- Seals a small refrigerator piston in dry helium at about 80 K.
- Two of these rings lie one on the other in a single groove and must together leave no straight path for gas.
- The groove is 4.2 mm high with a 28.2 mm root. Its shoulders are 31.7 mm across and in one piece with the piston, so the ring has to get over them.
- A springy steel strip, 0.3 mm thick, lies behind the rings and pushes them outward.
- Cylinder bore: 32 mm, steel, entered downward through a cone.
- Motion: 24 mm stroke, 72 cycles a minute, for 12,000 hours without lubricant.
- Yearly number: 600.

Cold is the main trouble. From room temperature to 80 K, PTFE shrinks about 1.5% more than the steel cylinder, or 0.5 mm on a 32 mm ring. A closed ring would come away from the wall.

So I slit it. The strip behind can then open the ring as it shrinks and wears, and the ring can be spread over the piston's shoulders. The slit is 0.5 mm wide. Turned half a revolution apart, each ring covers the other's slit.

I turn it from PTFE filled with carbon and graphite, which bears dry sliding, and saw the slit afterwards. The outside is 32 mm, the inside 29 mm, which leaves room for the strip over the groove's root. At 2 mm wide, two rings fill the groove with 0.2 mm of play. One outer edge has a 0.3 mm chamfer, to lead into the cylinder.

CAD program (CadQuery, mm):

```python
"""Second seal. One of two split rings, each of which covers the other's slit."""

import cadquery as cq

BORE_2 = 32
SEAL_W = 4
SEAL_T = 1.5
SEAL_2_SLIT = 0.5
SEAL_2_W = SEAL_W / 2

ring = (
    cq.Workplane("XY")
    .circle(BORE_2 / 2)
    .circle(BORE_2 / 2 - SEAL_T)
    .extrude(SEAL_2_W)
    .faces("<Z")
    .edges(cq.selectors.RadiusNthSelector(-1))
    .chamfer(0.3)
)

slit = (
    cq.Workplane("XY")
    .box(4 * SEAL_T, SEAL_2_SLIT, SEAL_2_W)
    .translate((-BORE_2 / 2, 0, SEAL_2_W / 2))
)

result = ring.cut(slit)
```
